A pneumatic clamping shoe in a sewer robot rises 50 mm out of a cover, and four of these rods keep it straight, pull it back and end its stroke; 24 are needed a year. Heights are from the cover's underside, shoe down. The rod slides in a bronze bush of 12 mm bore that reaches from −44 to +18, with a tail 17 mm in outside diameter, whose lower end is chamfered 0.3 mm at the bore and 0.5 mm outside. The shoe's plate lies on the rod's end at +19 and takes an M6 screw. A return spring, 21 mm outside and 17.8 inside, stands round the bush between the cover and the rod's foot at −96 and pushes with 27 to 48 N. The stroke ends when the rod meets the bush's lower end; one rod may then take the whole 2,800 N. The well under it is 27 mm wide and ends at −102. Wet grit reaches the upper end.

The rod has to slide, carry a spring and act as a stop, so I turn all three in one piece from 304. That steel can't be hardened by heat, so the shank is ground to 11.9 mm and hard chromed by 20 µm, which leaves about 0.06 mm in the bush.

The foot is 21 mm across and 3 thick, as wide as the spring. Above it a 17 mm collar centres the spring's end. The collar's top lies at −94, exactly 50 below the bush, so it is also the stop. It meets the bush's end on about 76 mm², which is 37 MPa if one rod takes all 2,800 N.

The upper end has an M6 thread 12 deep. At the same load the screw sees 2,800 / 20.1 = 139 MPa. A 0.8 mm chamfer leads the rod through the bush's seals. The foot ends at −99, 3 mm above the floor of the well.

The part in build123d (millimetres):

```python
"""Guide rod."""

import math
from build123d import *

PITCH = {2.5: 0.45, 3: 0.5, 4: 0.7, 5: 0.8, 6: 1, 8: 1.25, 10: 1.5}  # ISO 261, coarse
RUN = 0.1
BRACE_STROKE = 50
ROD_D = 12
ROD_BUSH_TAIL = 17
ROD_BUSH_END = -44
SPRING_D = 21
SPRING_FITTED = 96
SHOE_Z = 19
UP = (0, 0, 1)
HANGING = (Align.CENTER, Align.CENTER, Align.MAX)


def facing(way, points):
    """Places on a face that looks along way."""
    return [Location(Plane(point, z_dir=way)) for point in points]


def section(*corners):
    """The half section of a round piece from its (radius, z) corners; a third number chamfers that corner."""
    points = []
    for before, corner, after in zip(corners[-1:] + corners[:-1], corners, corners[1:] + corners[:1]):
        for other in (before, after) if len(corner) == 3 else (corner,):
            step = corner[2] / math.dist(corner[:2], other[:2]) if other is not corner else 0
            points.append((corner[0] + (other[0] - corner[0]) * step, corner[1] + (other[1] - corner[1]) * step))
    return points


def turned(points, mode=Mode.ADD):
    with BuildSketch(Plane.XZ, mode=Mode.PRIVATE) as half:
        Polygon(*points, align=None)
    revolve(half.sketch, Axis.Z, mode=mode)


def hole(places, d, depth, lead=0):
    with Locations(*places):
        Cylinder(d / 2, depth, align=HANGING, mode=Mode.SUBTRACT)
        if lead:
            Cone(d / 2, d / 2 + lead, lead, align=HANGING, mode=Mode.SUBTRACT)


def tapped(places, d, depth):
    """A blind thread, drilled two pitches deeper."""
    hole(places, d, depth)
    hole(places, d - PITCH[d], depth + 2 * PITCH[d])


ROD_END, ROD_STOP, ROD_R = -SPRING_FITTED - 3, ROD_BUSH_END - BRACE_STROKE, (ROD_D - RUN) / 2  # ground, then hard chromed
ROD_SECTION = section((0, ROD_END), (SPRING_D / 2, ROD_END, 0.5), (SPRING_D / 2, -SPRING_FITTED), (ROD_BUSH_TAIL / 2, -SPRING_FITTED),
                      (ROD_BUSH_TAIL / 2, ROD_STOP), (ROD_R, ROD_STOP), (ROD_R, SHOE_Z, 0.8), (0, SHOE_Z))

with BuildPart() as rod:
    turned(ROD_SECTION)
    tapped(facing(UP, [(0, 0, SHOE_Z)]), 6, 12)

result = rod.part
```
